This is the last gear of a servo and also its output shaft. It turns ±90° and must be stopped at ±100°; a stall reaches 0.17 N m. Heights in mm are from the top of the gear below; +x points to the driving pinion.

- Pinion: 5.3 away, 7 teeth, module 0.39, 25°, shift 0.25, addendum 0.9 modules, from -0.2 to 3.85. Ratio 20:7.
- Sensor shaft, to turn without play: 1.0 round to 1.25, then 0.8 across a flat facing +x at neutral, to 3.05.
- Cover: underside at 3.95; sleeve of 4.9 bore to 6.15. Round the sleeve, a groove of radius 3.35 to 4.52 reaches 5.15, blocked for 106° about +x.
- Horn: standard 21-tooth spline, 4.8 over tips, 4.3 at roots, from 6.55 to 8.95, held by a 2 mm thread-forming screw with its tip at 3.85.

300,000 a year, greased.

Gear, bearing journal, stop and spline share one torque, so they are one moulding. A stalled tooth carries 170 / 3.9 = 44 N, and I estimate 90 MPa at its root. That rules out plain nylon; PA6-GF30 breaks near 110 MPa and bears an occasional stall.

The 20 teeth are 3.8 mm long, nearly all the height under the cover. The side facing away from the pinion never meshes, so three tooth gaps there are filled and carry the stop lug. It is 54 degrees wide and rises 1.05 mm into the groove. With the 106-degree block, that leaves 100 degrees each way.

The journal is 4.82 mm across, for 0.08 mm of play. The spline above is slightly smaller, so the cover passes over it. The sensor's socket is 0.01 mm tight on the diameter and 0.05 mm across the flat, which removes play. From the top, a 1.7 mm pilot takes the horn screw and ends 0.6 mm beyond its tip.

The model, in CadQuery:

```python
"""Output gear. z = 0 is its underside, 0.05 above the top of the gear below; OUTPUT_Z and HORN_Z are heights from the servo's bottom."""

from math import acos, cos, degrees, pi, radians, sin, tan
import cadquery as cq

LEAD_IN = 0.3
PRESSURE_ANGLE = 25
BACKLASH = 0.04
LAST_WHEEL = (0.39, 20, -0.15, 0.95, 0.6)
OUTPUT_Z, OUTPUT_FACE = 21.3, 3.8
WELL_D = 1.4
WELL_DEPTH = 0.3
WELL_R = 2.2
BUSH_D, BUSH_WALL, BUSH_PLAY = 4.9, 0.9, 0.08  # a sleeve of the cover; greased, under 100 rpm
JOURNAL_D = BUSH_D - BUSH_PLAY
SPLINE_TEETH, SPLINE_D, SPLINE_ROOT, SPLINE_L = 21, 4.8, 4.3, 2.4  # the 21-tooth micro servo spline
SPLINE_PLAY = 0.02  # a push fit, which the horn screw clamps
LUG_R, LUG_H, LUG_ROOM, LUG_ANGLE = 4.4, 1.15, 0.1, 3 * 360 / LAST_WHEEL[1]  # the stop lug is three teeth wide
HORN_Z = 27.8
HORN_SCREW_CLEAR = 2.2
HORN_SCREW_PILOT = 1.7
POT_SHAFT = 1.0
POT_FLAT = 0.8
SOCKET_L, SOCKET_ROUND = 3.2, 1.5  # in the output gear: round at its mouth, flatted beyond; the shaft bottoms on neither
SHAFT_PRESS, FLAT_PRESS = 0.01, 0.05  # on the diameter, which centres, and across the flat, which drives without play


def polar(radius, angle):
    return radius * cos(radians(angle)), radius * sin(radians(angle))


def sector(outer, middle, angle):
    """A slice of a disc about the angle middle."""
    rim = [polar(outer, middle + k * angle / 2) for k in (-1, 0, 1)]
    return cq.Workplane("XY").moveTo(0, 0).lineTo(*rim[0]).threePointArc(rim[1], rim[2]).close()


def tip_radius(teeth):
    module, count, shift, addendum, _ = teeth
    return module * (count / 2 + shift + addendum)


def spur(teeth, first=180):
    """Involute teeth, radial below the base circle, with roots that are tangent to both flanks; a tooth stands at the angle first."""
    module, count, shift, _, depth = teeth
    alpha, pitch_r, pitch = radians(PRESSURE_ANGLE), module * count / 2, 360 / count
    base_r, foot_r, tip_r = pitch_r * cos(alpha), pitch_r + module * (shift - depth), tip_radius(teeth)
    thickness = module * (pi / 2 + 2 * shift * tan(alpha)) - BACKLASH / 2
    start_r = max(base_r, foot_r)
    radii = [start_r + (tip_r - start_r) * (k / 5) ** 1.5 for k in range(6)]
    half = [degrees(thickness / (2 * pitch_r) + tan(alpha) - alpha - tan(acos(base_r / r)) + acos(base_r / r)) for r in radii]
    gap = radians(pitch / 2 - half[0])
    slope = gap + acos(base_r / start_r)
    root_r = foot_r * (cos(gap) - sin(gap) * (1 - sin(slope)) / cos(slope))
    outline = cq.Workplane("XY").moveTo(*polar(foot_r, first - half[0]))
    for at in (first + k * pitch for k in range(count)):
        rising = [polar(r, at - a) for r, a in zip(radii, half)]
        falling = [polar(r, at + a) for r, a in zip(radii, half)][::-1]
        if foot_r < base_r:
            outline = outline.lineTo(*rising[0])
        outline = (
            outline.spline(rising[1:], includeCurrent=True)
            .threePointArc(polar(tip_r, at), falling[0])
            .spline(falling[1:], includeCurrent=True)
        )
        if foot_r < base_r:
            outline = outline.lineTo(*polar(foot_r, at + half[0]))
        outline = outline.threePointArc(polar(root_r, at + pitch / 2), polar(foot_r, at + pitch - half[0]))
    return outline.close()


def serration(z, first, play=0):
    """The output spline, with a tooth at the angle first."""
    pitch, tip, root = 360 / SPLINE_TEETH, SPLINE_D / 2 + play, SPLINE_ROOT / 2 + play
    corners = [polar(r, first + (k + share) * pitch) for k in range(SPLINE_TEETH) for r, share in ((tip, -0.12), (tip, 0.12), (root, 0.4), (root, 0.6))]
    return cq.Workplane("XY", origin=(0, 0, z)).polyline(corners).close()


def flatted(less=0, flat_less=0):
    """The section of the potentiometer shaft's end, less on its diameter and across its flat."""
    radius = (POT_SHAFT - less) / 2
    flat = POT_FLAT - flat_less - radius
    half = (radius**2 - flat**2) ** 0.5
    return cq.Workplane("XY").moveTo(flat, half).threePointArc((-radius, 0), (flat, -half)).close()


def turned(*points):
    """A profile of (radius, z) points, revolved about the gear's axis."""
    return cq.Workplane("XZ").polyline(points).close().revolve(360, (0, 0), (0, 1))


def bevelled_end(radius, z, size):
    """The corner that a lead-in takes off teeth that end at height z."""
    return turned((radius - 2 * size, z + size), (radius + size, z - 2 * size), (radius + size, z + size))


def gate_well(radius):
    """What is sunk into a wheel's underside round the gate."""
    return cq.Workplane(obj=cq.Solid.makeCone(WELL_D / 2, WELL_D / 2 - 0.1, WELL_DEPTH, pnt=cq.Vector(radius, 0, 0)))


shoulder = HORN_Z - OUTPUT_Z - 0.1
top = HORN_Z + SPLINE_L - OUTPUT_Z

gear = spur(LAST_WHEEL, first=180 / LAST_WHEEL[1]).extrude(OUTPUT_FACE)  # a gap faces the driving pinion
# the stop lug rises from three filled gaps that never come into mesh
gear = gear.union(sector(LUG_R, 180, LUG_ANGLE).extrude(OUTPUT_FACE + LUG_H))
# room for the bush between lug and journal
gear = gear.cut(cq.Workplane("XY", origin=(0, 0, OUTPUT_FACE)).circle(BUSH_D / 2 + BUSH_WALL + LUG_ROOM).extrude(LUG_H))
# journal
gear = gear.union(
    turned((0, OUTPUT_FACE), (JOURNAL_D / 2, OUTPUT_FACE), (JOURNAL_D / 2, shoulder - 0.2), (SPLINE_D / 2, shoulder), (0, shoulder))
)
gear = gear.union(serration(shoulder, 180, -SPLINE_PLAY / 2).extrude(top - shoulder))
gear = gear.cut(bevelled_end(SPLINE_D / 2, top, LEAD_IN))
gear = gear.cut(gate_well(WELL_R))
# socket for the potentiometer's shaft
bore, mouth = (POT_SHAFT - SHAFT_PRESS) / 2, LEAD_IN / 2
gear = gear.cut(flatted(SHAFT_PRESS, FLAT_PRESS).extrude(SOCKET_L))
gear = gear.cut(turned((0, 0), (bore + mouth, 0), (bore, mouth), (bore, SOCKET_ROUND), (0, SOCKET_ROUND + bore)))
gear = (
    gear.faces(">Z")
    .workplane(origin=(0, 0, top))
    .cskHole(HORN_SCREW_PILOT, HORN_SCREW_CLEAR, 90, depth=top - SOCKET_L)
)

result = gear
```
